Under the roof of a litter boat's tunnel, a cross member holds the front of two basket rails and the catches that lock the basket. Datum: x aft from midships, y from the centreline, z up from the keels.

- Roof face at z 300, M5 screws at x -570 and -550, y ±262, and at x -560, y ±110. With heat the roof moves 1.4 mm each way at y 262.
- Rails hang from 7.1 mm press-in standoffs at x -560, y ±301.5, with their tops at z 297. Each takes about 110 N.
- Catches, 3 thick, pivot on M5 at y ±190, z 275, with their front faces at x -596. Each tongue needs backing at y ±252 and an M8 × 1 index plunger there.
- A pull on the basket loads each tongue with 150 N forward at y ±271.
- The basket's rear wall passes below at z 256.
- Salt spray. 100 a year.

One bent sheet can do all of this, so I laser-cut 3 mm 5052-H32, bend it and anodise it. It fills the 3 mm between roof and rails.

The roof screws pass slots 8.5 mm long, which give an M5 screw 1.75 mm each way against the roof's 1.4 mm. On each side two tabs turn down. The 46 mm one carries the catch's pivot, and the 26 mm one backs its tongue and takes the plunger. Both end at z 263, 7 mm above the basket's rear wall.

The narrow tab is the weak section. By the lever about the pivot it sees up to 162 N, 23.5 mm below the bend: 162 × 23.5 / 39 mm³ = 98 MPa, about half the alloy's yield. Slots 3 mm wide beside each tab relieve the bends. The front edge is a hollow arc, and the ends turn down to z 273.

CAD program (build123d, mm):

```python
"""Bow beam. Each side has two tabs: the catch turns on one; its tongue bears on the other, which carries the plunger."""

from build123d import *

ROOF_Z = 300
M5_FREE = 5.5
THICK_SHEET = 3
BEAM_Z = ROOF_Z - THICK_SHEET
BEAM_X = (-560, -35, 490)
ANCHOR_Y = 262
ANCHOR_SCREWS = 20
ANCHOR_L = 50
BEAM_SLOT_L = 8.5  # allows for the roof's growth from -5 to 50 C
RAIL_OUT = 310
RAIL_BOLT_Y = 301.5
RAIL_PILLAR_D = 7.1
BOW_BEAM_FRONT, BOW_BEAM_REAR, BOW_BEAM_HALF, BOW_BEAM_EAR, BOW_BEAM_EAR_TO, BOW_BEAM_BOLT_Y = (-592, -625), -540, 332, 21, -580, 110
TAB_X = -600
TAB_Y = 190
TAB_W = 46
TAB_Z = 263
CATCH_Z = 275
KEEPER_Y, KEEPER_W = 252, 26  # backs the catch's tongue beside the basket
PLUNGER_D = 8
SIDES = (-1, 1)  # port, starboard


def fold(sheet, a, b, angle, thick, radius=None):
    """A bend along the edge a to b of a sheet that lies on the plane, its metal to the left of that edge.
    Gives the bend, and the plane of the leg that follows: x along the edge from its middle, y along the leg."""
    a, b, radius = sheet.from_local_coords(a), sheet.from_local_coords(b), radius or thick
    along, up = (b - a).normalized(), sheet.z_dir
    axis = Axis(a + up * (thick + radius if angle > 0 else -radius), -along if angle > 0 else along)
    bend = Solid.revolve(Face(Wire.make_polygon([a, b, b + up * thick, a + up * thick])), abs(angle), axis)
    middle = Vertex(*((a + b) / 2)).rotate(axis, abs(angle)).center()
    return bend, Plane(origin=middle, x_dir=-along, z_dir=up.rotate(Axis((0, 0, 0), axis.direction), abs(angle)))


ANCHORS = [(x, s * ANCHOR_Y) for s in SIDES for x in BEAM_X]
ANCHOR_BOLTS = [(x + end * ANCHOR_SCREWS / 2, y) for x, y in ANCHORS for end in (-1, 1)]
BOW_BEAM_BOLTS = [(BEAM_X[0], s * BOW_BEAM_BOLT_Y) for s in SIDES]


def beam_holes(x):
    """Of the beam at x: slots across the boat for the screws into the roof, and holes for the rails' standoffs."""
    with BuildSketch() as holes:
        with Locations(*(bolt for bolt in ANCHOR_BOLTS + BOW_BEAM_BOLTS if abs(bolt[0] - x) < ANCHOR_L)):
            SlotOverall(BEAM_SLOT_L, M5_FREE, rotation=90)
        with Locations(*((x, s * RAIL_BOLT_Y) for s in SIDES)):
            Circle(RAIL_PILLAR_D / 2)
    return holes.sketch


sheet, root, tabs = Plane.XY.offset(BEAM_Z), TAB_X + 2 * THICK_SHEET, ((TAB_Y, TAB_W), (KEEPER_Y, KEEPER_W))
with BuildPart() as beam:
    with BuildSketch(sheet):
        with BuildLine():
            ThreePointArc((BOW_BEAM_FRONT[1], -BOW_BEAM_HALF), (BOW_BEAM_FRONT[0], 0), (BOW_BEAM_FRONT[1], BOW_BEAM_HALF))
            half = [(BOW_BEAM_FRONT[1], BOW_BEAM_HALF), (BOW_BEAM_EAR_TO, BOW_BEAM_HALF), (BOW_BEAM_REAR, RAIL_OUT)]
            Polyline(*half, *((x, -y) for x, y in half[::-1]))
        make_face()
        for y, wide in tabs:
            with Locations((root, -y), (root, y)):
                Rectangle(40, wide + THICK_SHEET, align=(Align.MAX, Align.CENTER), mode=Mode.SUBTRACT)
                with GridLocations(0, wide + THICK_SHEET, 1, 2):
                    with Locations((-17, 0)):
                        SlotOverall(42, THICK_SHEET, mode=Mode.SUBTRACT)  # bend reliefs
        add(beam_holes(BEAM_X[0]), mode=Mode.SUBTRACT)
    extrude(amount=THICK_SHEET)
    for s in SIDES:
        ends = [(BOW_BEAM_EAR_TO, s * BOW_BEAM_HALF), (BOW_BEAM_FRONT[1], s * BOW_BEAM_HALF)][::s]
        bend, leg = fold(sheet, *ends, -90, THICK_SHEET)
        add(bend)
        with BuildSketch(leg) as ear:
            Rectangle(BOW_BEAM_EAR_TO - BOW_BEAM_FRONT[1], BOW_BEAM_EAR, align=(Align.CENTER, Align.MIN))
            fillet(ear.vertices().group_by(Axis.Y)[-1], 4)
        extrude(amount=THICK_SHEET)
        for y, wide in tabs:
            bend, leg = fold(sheet, (root, s * y + wide / 2), (root, s * y - wide / 2), -90, THICK_SHEET)
            add(bend)
            with BuildSketch(leg) as tab:
                Rectangle(wide, BEAM_Z - THICK_SHEET - TAB_Z, align=(Align.CENTER, Align.MIN))
                fillet(tab.vertices().group_by(Axis.Y)[-1], 5)
                with Locations((0, BEAM_Z - THICK_SHEET - CATCH_Z)):
                    Circle((M5_FREE if y == TAB_Y else PLUNGER_D) / 2, mode=Mode.SUBTRACT)  # M8 x 1 in the keeper
            extrude(amount=THICK_SHEET)

result = beam.part
```
